Pumps and switchgear of a wine press stand in a housing beside the drum. This wall closes the housing toward the drum, which is hosed daily. y counts from the drum's axis, z from the floor, in mm.

- Legs at y ±880, cross head above z 1,256. The housing floor's underside is at z 168.
- A gearbox 320 square, centred at y −452, z 620, is drawn out through the wall for service and may sink by 50.
- Its tensioning bolt ends 130 beside it, toward the middle. It needs 80 more to unscrew, then leaves the same way.
- The motor plate, 168 nearer the drum, covers y −880 to −40, z 430 to 810.
- The compressor blows cooling air out through a 220 circle at y 380, z 387. No finger may reach through.
- A mains inlet with a 56 body sits at y 780, z 620.
- 20 a year.

Only splashes and hands have to be stopped, so a flat sheet of 1.5 mm stainless 304 will do. It is laser cut with all its openings and welded between the legs. It measures 1,760 × 1,144 mm, and its lower edge hangs 56 mm below the floor's underside, so water runs off beneath the housing.

The gearbox needs the largest opening, 400 mm high. That leaves 15 mm above the gearbox and 65 mm below, enough for it to sink by 50 mm on its way out. Toward the middle, the opening reaches 220 mm past the gearbox: 130 mm for the tensioning bolt, 80 mm to unscrew it and 10 mm to spare. On the other side it runs out to the leg. The motor plate alone shields it from the drum only down to z 430: a strip 35 mm high stays open below, and a hand can also reach up behind the plate. So a collar of the same sheet is welded round the opening and reaches to within 3 mm of the plate. The leg closes its fourth side, and the chain guard covers the plate's own slots. The collar's floor and roof end in lips 50 mm high, which lap the plate by 15 mm. The lower lip closes the strip; the upper one holds back water, which runs off the roof toward the middle. The gearbox clears the lower lip by 15 mm and is past it once drawn back 5 mm, so it can still sink. A cover screwed on the wall would hide the tensioning bolt, and have to come off whenever the chain is tensioned.

The compressor blows through 20 rows of slots, 8 mm high at a pitch of 11 mm. The bars between the rows are only 3 mm wide and, undivided, up to 212 mm long. A finger that pushes such a bar sideways at mid-length with 20 N puts 20 × 212 / 8 = 530 N mm on a section modulus of 2.25 mm³. That is 236 N/mm², and 304 yields at about 210, so undivided bars bend and the finger gets through. Three upright webs, 8 mm wide at a pitch of 57 mm, therefore divide the slots into lengths of 49 mm at most. The same push then gives 54 N/mm², or 109 N/mm² if it goes straight in, and about 63% of the circle stays open.

The model, in build123d, draws the wall and its collar as one piece.

```python
"""Back wall."""

from math import acos, sin, sqrt, tan
from build123d import *

PINION_Y = -452
PINION_Z = 620
GEARBOX_HALF = 160
GEARBOX_DROP = 50
FRAME_Y = 1000
FRAME_TOP = 1456
RIGHT_D = 120
CROSS_H = 200
RAIL_Z = 125
RAIL_H = 80
FLOOR_Z = 172
ARM_H = 60
COOLER_AT, COOLER_D, COOLER_SLOT, COOLER_SLOT_PITCH = (380, 387), 220, 8, 11  # where the compressor's fan blows out through the back wall
COOLER_WEB, COOLER_WEB_PITCH = 8, 57  # upright webs keep the bars between the slots short, so that no finger bends them
MOTOR_PLATE_X, COLLAR_GAP, COLLAR_LIP = -169, 3, 50  # the collar ends just short of the motor plate's face
SUPPLY_INLET_AT = (780, 620)
X = Vector(1, 0, 0)
CUT = Mode.SUBTRACT


def spot(point, way, across=None):
    """A place whose z points along way."""
    return Plane(origin=point, x_dir=across, z_dir=way).location


def rounded_edges(points, closed):
    """Lines through (u, v) or (u, v, corner radius)."""
    corners, runs = [Vector(p[0], p[1]) for p in points], []
    for k, (point, here) in enumerate(zip(points, corners)):
        if len(point) < 3:
            runs.append([here])
            continue
        back, on = (corners[k - 1] - here).normalized(), (corners[(k + 1) % len(points)] - here).normalized()
        half, r = acos(back.dot(on)) / 2, point[2]
        runs.append([here + back * (r / tan(half)), here + (back + on).normalized() * (r / sin(half) - r), here + on * (r / tan(half))])
    edges = []
    for run, following in zip(runs, runs[1:] + runs[:closed]):
        if len(run) == 3:
            edges.append(Edge.make_three_point_arc(*run))
        if (following[0] - run[-1]).length > 1e-6:
            edges.append(Edge.make_line(run[-1], following[0]))
    return edges


def outline(points, plane=Plane.XY):
    """A sketch from corner points, each with a radius if it has one."""
    if sum(a[0] * b[1] - a[1] * b[0] for a, b in zip(points, points[1:] + points[:1])) < 0:
        points = points[::-1]
    return plane * Face(Wire(rounded_edges(points, True)))


def pierce(places, d, reach=30):
    """A hole through whatever lies within reach of each place."""
    with Locations(*places):
        Cylinder(d / 2, 2 * reach, mode=CUT)


POST_Z = (RAIL_Z + RAIL_H / 2, FRAME_TOP - CROSS_H)
BACK_WALL_T = 1.5
SUPPLY_INLET_D = 56


def in_row(count, pitch):
    return [pitch * (k - (count - 1) / 2) for k in range(count)]


half, edge, gap = FRAME_Y - RIGHT_D, PINION_Y + GEARBOX_HALF + 220, GEARBOX_HALF + 15
low, high, end = PINION_Z - gap - GEARBOX_DROP, PINION_Z + gap, MOTOR_PLATE_X + COLLAR_GAP
with BuildPart() as part:
    extrude(outline([(-half, FLOOR_Z - ARM_H), (half, FLOOR_Z - ARM_H), (half, POST_Z[1]), (-half, POST_Z[1]), (-half, PINION_Z + gap),
                     (edge, PINION_Z + gap, 20), (edge, PINION_Z - gap - GEARBOX_DROP, 20), (-half, PINION_Z - gap - GEARBOX_DROP)], Plane.YZ), -BACK_WALL_T)
    pierce([spot((0, *SUPPLY_INLET_AT), X)], SUPPLY_INLET_D + 2)
    for z in (low, high + BACK_WALL_T):  # the collar's floor and roof, each with a lip that laps the motor plate
        tray = [(-BACK_WALL_T, z - BACK_WALL_T), (end, z - BACK_WALL_T, 2 * BACK_WALL_T), (end, z + COLLAR_LIP),
                (end + BACK_WALL_T, z + COLLAR_LIP), (end + BACK_WALL_T, z, BACK_WALL_T), (-BACK_WALL_T, z)]
        extrude(outline(tray, Plane.XZ.offset((half - edge) / 2)), (half + edge) / 2, both=True)
    side = [(-BACK_WALL_T, edge), (end, edge), (end, edge + BACK_WALL_T), (-BACK_WALL_T, edge + BACK_WALL_T)]
    extrude(outline(side, Plane.XY.offset(low - BACK_WALL_T)), high - low + 2 * BACK_WALL_T)  # the leg closes the other side
    with BuildSketch(Plane.YZ):  # the compressor's cooling air
        for up in in_row(COOLER_D // COOLER_SLOT_PITCH, COOLER_SLOT_PITCH):
            with Locations((COOLER_AT[0], COOLER_AT[1] + up)):
                SlotOverall(round(sqrt(COOLER_D ** 2 - 4 * up ** 2)), COOLER_SLOT)
        with Locations(COOLER_AT), GridLocations(COOLER_WEB_PITCH, 0, 3, 1):  # the webs stay
            Rectangle(COOLER_WEB, COOLER_D, mode=CUT)
    extrude(amount=-BACK_WALL_T, mode=CUT)

result = part.part
```
